The counterweight of our lift is a stack of steel plates that runs inside a square tube with a clear width of 284 mm. It needs an end piece at top and bottom; please make them the same.

From the stack's centre, two M16 tie rods pass at (80, −80) and (−80, 80) mm and clamp everything together. Next to each end piece lies a plastic guide shoe, 281 mm wide and 15 mm thick, with a steel sleeve 30 mm in diameter round each rod. The tie-rod nuts bear on your outer face.

At the top, two chain anchors with M12 shanks hold the weight at (0, ±20) mm. The whole weighs 200 kg. Allow for one chain taking all of it with a 1 g jerk, 4 kN. Your piece counts toward the 200 kg. We need 120 a year.

The piece has to spread the pull from the middle out to two corners, and its weight is welcome. A thick plate does both: 270 mm square and 25 mm thick, it adds 14 kg. It is laser-cut from S235, drilled and painted.

The width leaves 7 mm to the tube on each side and keeps the plate 5.5 mm inside the shoe's edge, so only the plastic rubs. The corners are rounded to 15 mm.

Two 17.5 mm holes pass the tie rods. The plate bears on the steel sleeves there, so the nuts' force does not squeeze the plastic.

The anchors screw into two M12 threads right through the plate. The 25 mm allow up to twice the thread's diameter in engagement, ample for 4 kN. The bottom piece has the same threads unused, which saves a second drawing.

CAD program (FreeCAD, mm):

```python
"""Weight yoke."""

import FreeCAD as App
import Part
from FreeCAD import Vector

CLEAR = {4: 4.5, 5: 5.5, 6: 6.6, 8: 9, 10: 11, 12: 13.5, 16: 17.5}


def both(value):
    return -value, value


def grid(xs, ys):
    return [(x, y) for x in xs for y in ys]


CHAIN_Y = 20
WEIGHT_W = 270
YOKE_T = 25
TIE_RODS = [(80, -80), (-80, 80)]
ANCHOR_D = 12


def drill(shape, spots, d, depth):
    holes = [Part.makeCylinder(d / 2, depth, Vector(x, y, 0)) for x, y in spots]
    return shape.cut(holes)


yoke = Part.makeBox(WEIGHT_W, WEIGHT_W, YOKE_T, Vector(-WEIGHT_W / 2, -WEIGHT_W / 2, 0))
corners = [
    e for e in yoke.Edges
    if e.BoundBox.ZLength > YOKE_T / 2
]
yoke = yoke.makeFillet(15, corners)
yoke = drill(yoke, TIE_RODS, CLEAR[16], YOKE_T)
yoke = drill(yoke, grid([0], both(CHAIN_Y)), ANCHOR_D, YOKE_T)

result = yoke
Part.show(result)
```
